A laboratory cooling circulator trims its bath temperature by pulsing hot R404A gas into the cooling coil every 10 s. This line carries the gas from a copper tee to the inlet of the solenoid valve that does the pulsing.

Take the floor of the tee's upper socket as datum; the socket opens straight up. The floor of the valve's socket lies 29 mm higher and 35.9 mm to one side. That socket is level and opens toward the vertical axis of the tee. Both are copper brazing sockets, 6.1 mm in bore and 10 mm deep, and the tube must reach both floors.

The circuit is designed for 30 bar and must stay gas-tight for the life of the unit. Inside, the line sees refrigerant and ester oil; outside, the air of the cabinet. We need 1,000 a year.

The two socket axes meet at a right angle, so one bend is enough. I bend it from 6 mm copper tube with a 1 mm wall, on a CNC bender. Copper brazes readily to the copper sockets, and 6 mm in a 6.1 mm bore leaves a gap of 0.05 mm all round for the filler.

The bend radius is 12 mm, two tube diameters. It leaves 17 mm of straight tube at the tee and 23.9 mm at the valve. With 10 mm of each inside its socket, 7 mm and 13.9 mm stay straight outside, so the bend keeps clear of both joints and the ends enter round and square.

At 30 bar the hoop stress is 3 MPa × 4 mm / (2 × 1 mm) = 6 MPa. That is low even for copper softened by the torch.

The model, in FreeCAD:

```python
"""Bypass line, placed in the cabinet: the origin is the middle of its front edge, on the bench, and z is up.

The floor of the tee's upper socket is at (92, 96, 407).
"""

from math import atan2, cos, degrees, tan

import FreeCAD as App
import Part
from FreeCAD import Vector

CORE_AT = Vector(0, 39, 142)
HEADER_X = 92
UNION_Z = 90
COIL_R = 59
LEG_Y = 153
LEG_TOP = 386
LINE_D = 6
LINE_WALL = 1
LINE_BEND = 12
TEE_STOP = 5
INJECTION = Vector(COIL_R, LEG_Y, LEG_TOP + TEE_STOP)  # where the capillary and the hot gas enter the coil
TEES = [Vector(HEADER_X, 96, z) for z in (CORE_AT.z + UNION_Z, 402)]
VALVE_INLET = Vector(30, 0, 40)
Z = Vector(0, 0, 1)


def facing(point, target):
    """The upright place at a point whose x axis heads for a target."""
    angle = degrees(atan2(target.y - point.y, target.x - point.x))
    return App.Placement(point, App.Rotation(Z, angle))


def bent(radius, *points):
    """Straight runs through the points, with a bend at each corner."""
    here, *rest = points
    edges = []
    for corner, beyond in zip(rest, rest[1:]):
        a, b = (corner - here).normalize(), (beyond - corner).normalize()
        half = a.getAngle(b) / 2
        setback = radius * tan(half)
        start, end = corner - a * setback, corner + b * setback
        middle = corner + (b - a).normalize() * (radius / cos(half) - radius)
        edges.append(Part.LineSegment(here, start).toShape())
        edges.append(Part.Arc(start, middle, end).toShape())
        here = end
    edges.append(Part.LineSegment(here, rest[-1]).toShape())
    return Part.Wire(edges)


VALVE = facing(INJECTION + Z * TEE_STOP, TEES[1])


def bypass_path():
    end = VALVE.multVec(VALVE_INLET)
    return bent(LINE_BEND, TEES[1] + Z * TEE_STOP, Vector(TEES[1].x, TEES[1].y, end.z), end)


path = bypass_path()
d = LINE_D
wall = LINE_WALL


def rod(radius):
    """A solid round bar along the path."""
    profile = Part.Wire(Part.makeCircle(radius, TEES[1] + Z * TEE_STOP, Z))
    return path.makePipeShell([profile], True, False)


result = rod(d / 2).cut(rod(d / 2 - wall))
Part.show(result)
```
